Our gearmotor's shaft is too short to reach the wheel. Bridge the gap.

Datum: the shaft's tip, positive toward the wheel. The shaft has two flats that run back 7.6 mm. There it is 5.4 mm across and 3.7 mm over the flats, and it narrows half a degree a side toward the tip. It has a pilot hole for a 2.5 mm tapping screw. A fixed metal flange stands at −7.4 mm.

The wheel has a hexagonal socket from +3.5 to +13 mm, 6.79 mm over its flats at the mouth and 6.63 at the floor. The screw enters through that floor from outside.

Peak torque is 0.08 N m. The ground pushes the wheel up with 6 N at +21 mm and outward with 2.4 N, 34 mm off the axle. Pupils change wheels, so the wheel must slip off while this part stays on the shaft. 16,000 a year.

The two joints want opposite fits: tight on the shaft, loose in the wheel. One ABS moulding, 20 mm long, can have both.

The shaft end is a 9 mm round with a socket 7 mm deep, which stops it 0.4 mm clear of the flange. The socket has the shaft's own taper and is 0.04 mm tight, so a thumb starts it and the screw draws it home.

The wheel end is a 6.7 mm hexagon, 10 mm long, with half a degree of draft and about 0.1 mm of play. Its end meets the socket's floor, so the screw clamps the wheel square against it. The shoulder stays 0.5 mm short of the socket's mouth and cannot interfere.

At the shoulder, 6 N × 18 mm plus 2.4 N × 34 mm bends a section of about 30 mm³, which gives 6.3 MPa. The bore narrows from 2.85 mm at the wheel end to 2.62 mm at the socket. That still lets the 2.5 mm screw pass freely, so it bites only in the shaft.

The part in build123d (millimetres):

```python
"""Coupler. Its socket has the taper of the shaft and grips it; its hexagon slips into the hub. The screw draws it home and clamps the hub on its end.

Z runs from the socket's mouth toward the wheel, so the shaft's tip, the brief's datum, lies at z = 7.
SHAFT_SHOULDER and SHAFT_TIP are measured from inside the gearmotor; only their difference counts here."""

from math import radians, tan
from build123d import *

DRAFT = 0.5
LEAN = tan(radians(DRAFT))
SHAFT_D, SHAFT_AF, SHAFT_SHOULDER, SHAFT_TIP = 5.4, 3.7, 10.8, 18.4
COUPLER_D, COUPLER_ROUND_L, COUPLER_L, COUPLER_AF, COUPLER_SOCKET = 9, 10, 20, 6.7, 7
COUPLER_GRIP = 0.04
COUPLER_HOLE = 2.85


def two_flats(d, across):
    with BuildSketch() as shape:
        Circle(d / 2)
        Rectangle(2 * d, across, mode=Mode.INTERSECT)
    return shape.sketch


def post(d, z0, z1, draft=DRAFT):
    """A round boss or core pin that is d across at z0 and narrows toward z1."""
    plane = Plane((0, 0, z0), z_dir=(0, 0, 1 if z1 > z0 else -1))
    return Solid.make_cone(d / 2, d / 2 - abs(z1 - z0) * tan(radians(draft)), abs(z1 - z0), plane)


under = COUPLER_GRIP + 2 * LEAN * (SHAFT_TIP - COUPLER_SOCKET - SHAFT_SHOULDER)
with BuildPart() as coupler:
    add(post(COUPLER_D, COUPLER_ROUND_L, 0))
    with BuildSketch(Plane.XY.offset(COUPLER_ROUND_L)):
        RegularPolygon(COUPLER_AF / 2, 6, major_radius=False)
    extrude(amount=COUPLER_L - COUPLER_ROUND_L, taper=DRAFT)
    chamfer(coupler.edges().group_by(Axis.Z)[-1], 0.5)
    extrude(two_flats(SHAFT_D - under, SHAFT_AF - under), COUPLER_SOCKET, taper=DRAFT, mode=Mode.SUBTRACT)
    chamfer(coupler.edges().group_by(Axis.Z)[0], 0.4)
    add(post(COUPLER_HOLE, COUPLER_L, COUPLER_SOCKET), mode=Mode.SUBTRACT)

result = coupler.part
```
